- Job: give a prosthetic hand its clicks as the wearer turns it at the wrist: one every 15°, held with about 1.5 N m.
- Datum: the wrist's axis.
- Four ball plungers in the turning plate press on this part at radius 15.3 mm, at 0°, 60°, 120° and 180°. Their balls are 3 mm across, the force is 15 to 22 N and the stroke 0.9 mm.
- It lies on the flat front of the fixed cage. The turning plate's face is 2.15 mm ahead of that front and must not rub.
- Two 2.5 mm spring pins in the cage, at radius 15.3 mm, 90° and 270°, stop it turning. They stand 1.2 mm out of the cage's front.
- A bush 26.04 mm across passes through its middle; the socket around it has a 36.1 mm bore.
- The balls cross it daily for years, with little grease and some damp.
- 1,000 a year.

The balls need hard edges to drop behind, in a space little more than 2 mm deep. A flat ring of stainless 420, 2 mm thick, leaves 0.15 mm to the turning plate. It is laser cut to 35 mm outside and 26.4 mm inside, which clears the bush by 0.18 mm a side.

Twenty-four holes give the 15° steps, and all four plungers fall into holes together. A 3 mm ball sinks 0.67 mm into a 2.5 mm hole; with the 0.15 mm gap it comes out 0.82 mm, within its 0.9 mm stroke. It meets the rim steeply, so the side force is about 1.5 times the spring's: 4 × 18 N × 1.5 × 15.3 mm = 1.65 N m, close to the click wanted.

The spring pins use two of the same holes, so no extra ones are needed. They end 0.8 mm below the ring's front, so a ball still sinks its 0.67 mm there. The holes are drilled in an indexing jig for even pitch and clean rims, with 1.5 mm of metal between neighbours. The ring is then hardened against the balls' wear and passivated.

CAD program (CadQuery, mm):

```python
"""Index ring."""

import cadquery as cq

WRIST_BUSH_D = 26
INDEX_STEPS = 24
INDEX_R = 15.3
INDEX_HOLE = 2.5
INDEX_T = 2
NECK_D = 35


result = (
    cq.Workplane("XY")
    .circle(NECK_D / 2)
    .circle(WRIST_BUSH_D / 2 + 0.2)
    .extrude(INDEX_T)
    .faces(">Z")
    .workplane(origin=(0, 0, INDEX_T))
    .polarArray(INDEX_R, 0, 360, INDEX_STEPS)
    .hole(INDEX_HOLE)
)
```
